Trees and chair legs hit a robotic mower's nose here first. Design the band that protects the lower edge of its hood. Origin: on the ground under the drive axle, y rearward, symmetrical about x 0.

The hood's outline at z 101 runs through (0, −360), (48, −354), (90, −340), (129, −317), (161, −285), (185, −239), (202, −186) and (212, −115). Down to its rim at z 61 it flares out by 1 mm. Its wall is 3.2 mm thick. The wheel openings begin at y −112 at the rim.

Inside the hood, screw bosses for 3.9 mm thread-forming screws end, facing down, at (±46, −344, 96), (±176, −233, 108) and (±199.5, −137, 112).

A knock pushes with up to 140 N. Keep 50 mm off the ground. The whole mower may be 500 mm wide. It gets sun, frost and scrapes; 40,000 a year.

Scrapes and frost call for something tough rather than stiff, so the band is PP, 3 mm thick, moulded in one piece from wheel to wheel. It must be an impact copolymer with a UV stabiliser: PP homopolymer turns brittle near 0 °C, and the sun cracks PP without a stabiliser.

It follows the hood's outline, with a gap of 0.3 mm at the rim and 1.7 mm at the top, and ends at z 101. A lip 3 mm thick turns in under the hood's rim, from z 57.5 to 60.5, and covers the rim's full thickness. Grass and stones then meet the lip, not the hood's edge. At its widest the band measures 433 mm.

No screw shows from the side. Six towers, 13 mm across, rise from the lip to the hood's bosses. Each has an 8.6 mm well, open below, with a 3 mm floor at the top for the screw's head. So the screws can be short although the bosses lie up to 54 mm above the foot. Outside and wells come from one mould half and the inside from the other, drawn upright without slides.

The model, in CadQuery:

```python
"""Front bumper."""

import math
import cadquery as cq

SIDES = (1, -1)
DRAFT, SLIGHT = 1.0, 0.6  # on walls; on ribs, bosses and bores
CLEAR = {2.9: 3.2, 3.5: 3.9, 3.9: 4.3}
HOOD_WALL = 3.2
HOOD_PLAN = [(0, -360), (48, -354), (90, -340), (129, -317), (161, -285), (185, -239), (202, -186), (212, -115), (212, -35),
             (205, 45), (192, 112), (174, 166), (134, 210), (70, 230), (0, 234)]  # half outline at the bumper's top
ARCH_FOOT = 116
BUMPER_TOP_Z, BUMPER_FOOT_Z, BUMPER_WALL = 101, 57.5, 3
BUMPER_IN = (1.3, 1.7)  # the band's inside, out from the hood's outline at its foot and top
FRONT_TOWERS = [(s * x, y, z) for x, y, z in ((46, -344, 96), (176, -233, 108), (199.5, -137, 112)) for s in SIDES]
TOWER_D, TOWER_BORE = 13, 8.6


def tan(degrees):
    return math.tan(math.radians(degrees))


def mirrored(half):
    """A half outline that starts on the centre line, with its other half before it."""
    return [(-x, *rest) for x, *rest in half[:0:-1]] + list(half)


def outset(points, by):
    """An anticlockwise outline with its sides moved outward."""
    out, n = [], len(points)
    for k, (x, y) in enumerate(points):
        p, before, after = cq.Vector(x, y), cq.Vector(*points[k - 1]), cq.Vector(*points[(k + 1) % n])
        a, b = (p - before).normalized(), (after - p).normalized()
        way = (a + b) * (1 / (1 + a.dot(b)))
        out.append((x + by * way.y, y - by * way.x))
    return out


def peg(at, d, height, draft=0.0):
    """A boss, pin or hole of diameter d at its start; it runs down if height is negative."""
    way = cq.Vector(0, 0, math.copysign(1, height))
    if draft:
        return cq.Solid.makeCone(d / 2, d / 2 - abs(height) * tan(draft), abs(height), cq.Vector(*at), way)
    return cq.Solid.makeCylinder(d / 2, abs(height), cq.Vector(*at), way)


def steps(points):
    """Chord lengths along points, as a spline's parameters."""
    run = [0]
    for a, b in zip(points, points[1:]):
        run.append(run[-1] + math.dist(a, b))
    return run


def plan_ring(out, z):
    """The hood's outline moved out; its seam lies in a wheel opening."""
    ring = mirrored(HOOD_PLAN)[1:]
    ring = ring[5:] + ring[:5]
    points = [cq.Vector(x, y, z) for x, y in outset(ring, out)]
    return cq.Wire.assembleEdges([cq.Edge.makeSpline(points, periodic=True, parameters=steps(ring + ring[:1]))])


def band(*levels):
    """The hood's outline moved out, through levels of (out, z)."""
    return cq.Workplane(obj=cq.Solid.makeLoft([plan_ring(out, z) for out, z in levels], True))


foot, top = (b + BUMPER_WALL for b in BUMPER_IN)
floor = BUMPER_FOOT_Z + BUMPER_WALL

arches = cq.Workplane("XY", origin=(0, 0, 50)).rect(600, 2 * ARCH_FOOT - 3).extrude(60, taper=DRAFT)
rear = cq.Workplane("XY").box(600, 400, 200, centered=(True, False, False))

run = (
    band((foot - 2, BUMPER_FOOT_Z), (foot, BUMPER_FOOT_Z + 3), (top, BUMPER_TOP_Z - 1.5), (top - 1.2, BUMPER_TOP_Z))
    .cut(band((BUMPER_IN[0], floor), (BUMPER_IN[1], BUMPER_TOP_Z + 1)))
    .cut(band((0.6 - HOOD_WALL, 50), (1 - HOOD_WALL, 70)))
    .cut(arches)
    .cut(rear)
)

for x, y, z in FRONT_TOWERS:
    run = (
        run.union(peg((x, y, BUMPER_FOOT_Z), TOWER_D + 7.5, BUMPER_WALL - 0.2, DRAFT))
        .union(peg((x, y, z), TOWER_D, floor - 1 - z, -SLIGHT))
        .cut(peg((x, y, z - BUMPER_WALL), TOWER_BORE, -60, -SLIGHT))
        .cut(peg((x, y, z), CLEAR[3.9], -4))
    )

result = run
```
